- Lines a robot's delivery compartment: 10 kg of food or parcels, spills, UV-C light between runs. 6,000 a year.
- Datum: deck top z = 0, axle y = 0, y rear. It rests on 4 mm pads, under a ceiling at z = 323, between flanges at x = ±198. The mouth is at y = -118.
- A spill may leave only over the front of the curved cover below, whose nose is at y = -253.
- Rear posts: faces y = 195, M4 or 4.2 mm screws at x = ±175, z = 40, 128, 215.
- Behind the back wall: 40 mm fans at (±128, z 170), and a circuit board at z = 110, holes 90 x 60 mm apart. Inside: a lamp, holes 200 mm apart, z = 262, whose plug passes the back wall at x = 60; a 4 mm partition at x = 0.
- Posts 17 mm across flats hang down to z = 283 at (±168, -75).
- Locks, flange 41 x 16 mm, go in from above at (±28, -226), turned 45 degrees. Round each, a soft plug seals an opening of 46 x 26 mm.
- Screwdrivers pass both flanks at y = -107, z = 60 and 183, and the ceiling at (±90, 36).
- Motors under the deck are screwed on from above at (±178, -126) and (±178, -144); these screws stay within reach.
- Leads run back close under the ceiling, within 34 mm of the middle, and their plugs pass over the liner's front.

Polypropylene, in a UV-stabilised food grade, wipes clean and suits one deep moulding without seams. The wall is 2.5 mm.

The mould opens forward. Goods should stand level, so the floor has no slope and the ceiling takes all the draft, falling 1.5 degrees to the back. The room is 390 x 300 mm at the mouth, with 40 mm corners.

The floor runs on ahead of the mouth as a dished sill, so a spill can only leave over its front edge. The hanging posts get slots that open forward and so need no slide. The locks do: two slides form 46 x 26 mm windows in the sill, which the soft plugs seal. The 8.5 mm screwdriver holes are drilled afterwards, which saves more slides.

Hollow bosses reach from the back wall to the posts, and shorter seats carry fans and board. Patches of small holes serve the fans. Low ribs on floor and back guide a 4 mm partition.

CAD program (build123d, mm):

```python
"""Liner."""

import functools
import math
from build123d import *

DRAFT = 0.75
SHUT_OFF = 3.5  # lean of the edges along which a mould's halves close on each other
FLANK = 110  # the flanks are straight this far ahead of and behind the axle
MOUTH = -118  # front edge of side shells and liners
PLUG_HOLE = 10
FRONT_POST_Y = -107
REAR_POST = 20
REAR_POST_X = 175
REAR_POST_Y = 205
DECK_BACK = REAR_POST_Y - REAR_POST / 2
JAMB_SCREW_Z = (60, 183)
SILL = (225.5, 254.5, 254.5)
PAD = (30, 250, 4)
BRACKET_BOLTS = [(90, -158), (90, 36)]
CABIN_W, CABIN_H, CABIN_R, CABIN_BACK, LINER_WALL = 390, 300, 40, 170, 2.5
SILL_HALF = 170  # at the mouth
CABIN_FLOOR, LINER_BACK = PAD[2] + LINER_WALL, CABIN_BACK + LINER_WALL
LINER_BOLT_Z, FAN_AT, LINER_SEAT = (40, 128, 215), (128, 170), LINER_BACK + 7
DOOR_HOLES = [(x, y) for x in (-45, 45) for y in (-30, 30)]
DOOR_BOARD_Z = 110
UV_Z, UV_PITCH, UV_LEAD = 262, 200, 60
WIRE_NOTCH, DRIVER_HOLE = (34, 5), 8.5  # plugs pass over the mouth's frame in the notch
DIVIDER_T = 4
DIVIDER_FRONT = -238
LINK_POST = (168, -75)
LINK_POST_AF = 17
LOCK_AT, LOCK_TURN = (28, -226), 45  # the right lock's x and y, and its turn in degrees
LOCK_WINDOW = (46, 26)
FAN_S = 40  # side of the square frame
FAN_P = 32  # pitch of the four screw holes
UP, DOWN, AHEAD, BEHIND = (0, 0, 1), (0, 0, -1), (0, -1, 0), (0, 1, 0)


def sin(degrees):
    return math.sin(math.radians(degrees))


def cos(degrees):
    return math.cos(math.radians(degrees))


def tan(degrees):
    return math.tan(math.radians(degrees))


def at(point, z_dir=UP, x_dir=None):
    return Plane(origin=point, x_dir=x_dir, z_dir=z_dir).location


def across(y):
    """An upright plane at y that faces the front: sketches on it are in x and z."""
    return Plane.XZ.offset(-y)


def both(points):
    """The points and their mirror images on the left."""
    return [(side * p[0], *p[1:]) for side in (1, -1) for p in points]


def block(x=(-400, 400), y=(-400, 400), z=(0, 1200)):
    return Solid.make_box(x[1] - x[0], y[1] - y[0], z[1] - z[0], Plane((x[0], y[0], z[0])))


def prism(plane, corners, length):
    return Solid.extrude(Face(Wire.make_polygon([plane.from_local_coords(c) for c in corners])), plane.z_dir * length)


def peg(place, d, length, draft=DRAFT):
    """A cone from place along its z, that widens by the draft: a boss from its tip, or a cored hole from its floor."""
    return Solid.make_cone(d / 2, d / 2 + length * tan(draft), length, Plane(place)) if draft else Solid.make_cylinder(d / 2, length, Plane(place))


def bow(plane, half, start, end):
    """Control points of the full curve that closes the body in front and behind."""
    return [plane.from_local_coords((half * u, start + (end - start) * v)) for u, v in ((1, 0), (1, 1.32), (0.33, 0.94), (-0.33, 0.94), (-1, 1.32), (-1, 0))]


def ring(sizes, inset=0, sink=0):
    (front, w0, a0, b0), (back, w1, a1, b1) = sizes
    return bow(front.offset(-sink), w0 - inset, a0, b0 + inset) + bow(back.offset(-sink), inset - w1, a1, b1 - inset)


def closed(points):
    nose, tail = Edge.make_bezier(*points[:6]), Edge.make_bezier(*points[6:])
    return Wire([nose, Edge.make_line(nose @ 1, tail @ 0), tail, Edge.make_line(tail @ 1, nose @ 0)])


def outline(z, half, front, rear, inset=0, toe=0):
    """The body in plan. toe narrows it toward the front, for a shell that leaves its mould that way."""
    level = Plane.XY.offset(z)
    return closed(ring(((level, half - toe, -FLANK, -front), (level, half, FLANK, rear)), inset))


def between(*wires):
    return Solid.make_loft(wires, ruled=True)


def perforation(pitch, rings):
    """Centres of a round patch of holes."""
    return [(0, 0)] + [(n * pitch * cos(60 * k / n), n * pitch * sin(60 * k / n)) for n in range(1, rings + 1) for k in range(6 * n)]


def bore(points, way, d, depth):
    add([Solid.make_cylinder(d / 2, depth, Plane(p, z_dir=way)) for p in points], mode=Mode.SUBTRACT)


def symmetric(corners):
    """A closed outline from its right half."""
    return [*corners, *[(-x, y) for x, y in reversed(corners)]]


def lock_place(side=1):
    """Where a lock stands on the deck, and how it is turned."""
    return Pos(side * LOCK_AT[0], LOCK_AT[1]) * Rot(0, 0, side * LOCK_TURN)


def cabin(grow):
    """The cabin's room. Its floor is level, so the mould opens on a slant and the ceiling falls by twice the draft."""
    with BuildPart() as room:
        for y in (-SILL[1] - 5, CABIN_BACK + grow):
            less = (y - MOUTH) * tan(DRAFT)
            with BuildSketch(across(y)):
                with Locations((0, CABIN_FLOOR + CABIN_H / 2 - less)):
                    RectangleRounded(CABIN_W + 2 * (grow - less), CABIN_H + 2 * (grow - less), CABIN_R + grow - less)
        loft(ruled=True)
        fillet(room.faces().sort_by(Axis.Y)[-1].edges(), 12 + grow)
    return room.part


LINER_PULL, LINER_SPRUE = (0, cos(DRAFT), -sin(DRAFT)), (0, DECK_BACK + 2, 152)


def fan_seats():
    half = FAN_P / 2
    return both([(FAN_AT[0] + k * half, LINER_SEAT, FAN_AT[1] + k * half) for k in (-1, 1)])


def board_seats():
    return [(x, LINER_SEAT, DOOR_BOARD_Z + z) for x, z in DOOR_HOLES]


@functools.cache
def liner_shell():
    """What cavity and core form."""
    half, foot, top, slope = CABIN_W / 2 + LINER_WALL, CABIN_FLOOR + 1.5, CABIN_FLOOR + CABIN_H + 11, 2 * DRAFT
    with BuildPart() as reach:  # the sill goes on with the floor's dished section, so that a spill can only leave over its front edge
        add(between(outline(0, *SILL), outline(20, *SILL)))
        add(prism(Plane.XY, symmetric([(SILL_HALF - run * tan(SHUT_OFF), MOUTH + 1 - run) for run in (180, 0)]), 20), mode=Mode.INTERSECT)  # leaves the motors' screws free
        add(block(y=(MOUTH, 400)))
    with BuildPart() as liner:
        add(cabin(LINER_WALL))
        add(reach.part, mode=Mode.INTERSECT)
        with BuildSketch(across(MOUTH)):  # frame round the mouth
            with Locations((0, (top + foot) / 2)):
                RectangleRounded(2 * half + 0.4, top - foot, 5)
        extrude(amount=-LINER_WALL)
        add(cabin(0), mode=Mode.SUBTRACT)
        for x, end in both([(LINK_POST[0], LINK_POST[1] + 11)]):  # slots for the link posts
            narrow = LINK_POST_AF / 2 + 1
            flare = narrow + 70 * tan(SHUT_OFF)
            add(prism(Plane.XY.offset(top - 25), [(x - flare, end - 70), (x + flare, end - 70), (x + narrow, end), (x - narrow, end)], 30), mode=Mode.SUBTRACT)
        add(prism(across(MOUTH + 5), symmetric([(WIRE_NOTCH[0], top - WIRE_NOTCH[1]), (WIRE_NOTCH[0] + 3, top + 1)]), 10), mode=Mode.SUBTRACT)
        for side in (1, -1):  # guides of the divider, on the back and along the floor
            x = side * (DIVIDER_T / 2 + 1.4)
            with BuildSketch(Plane((x, CABIN_BACK + 1, 120), (1, 0, 0), AHEAD)):
                Rectangle(2.4, 190)
            extrude(amount=13, taper=slope)
            add(prism(across(CABIN_BACK - 2), [(x + u, CABIN_FLOOR + v) for u, v in symmetric([(1.3, -0.5), (0.6, 2.5)])], CABIN_BACK - 2 - DIVIDER_FRONT) & cabin(1))
        fixings = both([(REAR_POST_X, DECK_BACK, z) for z in LINER_BOLT_Z])
        add([peg(at(p, AHEAD), 9, DECK_BACK - CABIN_BACK - 1, slope) for p in fixings])
        add([peg(at((x, CABIN_BACK, z), BEHIND), 4.5, 30, slope) for x, _, z in fixings], mode=Mode.SUBTRACT)
        add(peg(at(LINER_SPRUE, -Vector(LINER_PULL)), 3.9, LINER_SPRUE[1] - CABIN_BACK - 1, 0.55))
        fans = both([(FAN_AT[0], LINER_SEAT, FAN_AT[1])])
        seats = fan_seats() + board_seats() + both([(UV_PITCH / 2, LINER_SEAT, UV_Z)])
        add([peg(at(p, AHEAD), FAN_S + 0.6, 8, slope) for p in fans] + [peg(at(p, AHEAD), 6.5, 8, slope) for p in seats])
        add([peg(at((x, LINER_BACK, z), BEHIND), FAN_S - 3.6, 8, slope) for x, _, z in fans], mode=Mode.SUBTRACT)
        add([peg(at((x, CABIN_BACK - 1, z), BEHIND), 2.1, 12, slope - 0.2) for x, _, z in seats], mode=Mode.SUBTRACT)
        vents = [(x + u, z + v, 3.2) for x, _, z in fans for u, v in perforation(6.5, 2)] + [(UV_LEAD, UV_Z, PLUG_HOLE)]
        add([peg(at((x, CABIN_BACK - 1, z), BEHIND), d, 4, slope) for x, z, d in vents], mode=Mode.SUBTRACT)
    return liner.part


def lock_window(side, depth):
    """The opening in the sill through which a lock is put in, and the slide that forms it from below."""
    with BuildPart() as window:
        with BuildSketch(Plane(Pos(0, 0, CABIN_FLOOR) * lock_place(side))):
            SlotOverall(*LOCK_WINDOW)
        extrude(amount=depth, dir=DOWN, taper=-2 * DRAFT)
    return window.part


def liner_holes():
    """Where a driver passes the liner on its way to a screw of the side shells or the head, and that way."""
    flanks = [((side * (CABIN_W / 2 - 1), FRONT_POST_Y, z), (side, 0, 0)) for side in (1, -1) for z in JAMB_SCREW_Z]
    return flanks + [((x, y, CABIN_FLOOR + CABIN_H - 5), UP) for x, y in both(BRACKET_BOLTS[1:])]


with BuildPart() as liner:
    add(liner_shell())
    add([lock_window(side, CABIN_FLOOR) for side in (1, -1)], mode=Mode.SUBTRACT)
    for start, way in liner_holes():
        bore([start], way, DRIVER_HOLE, 2 * LINER_WALL)

result = liner.part
```
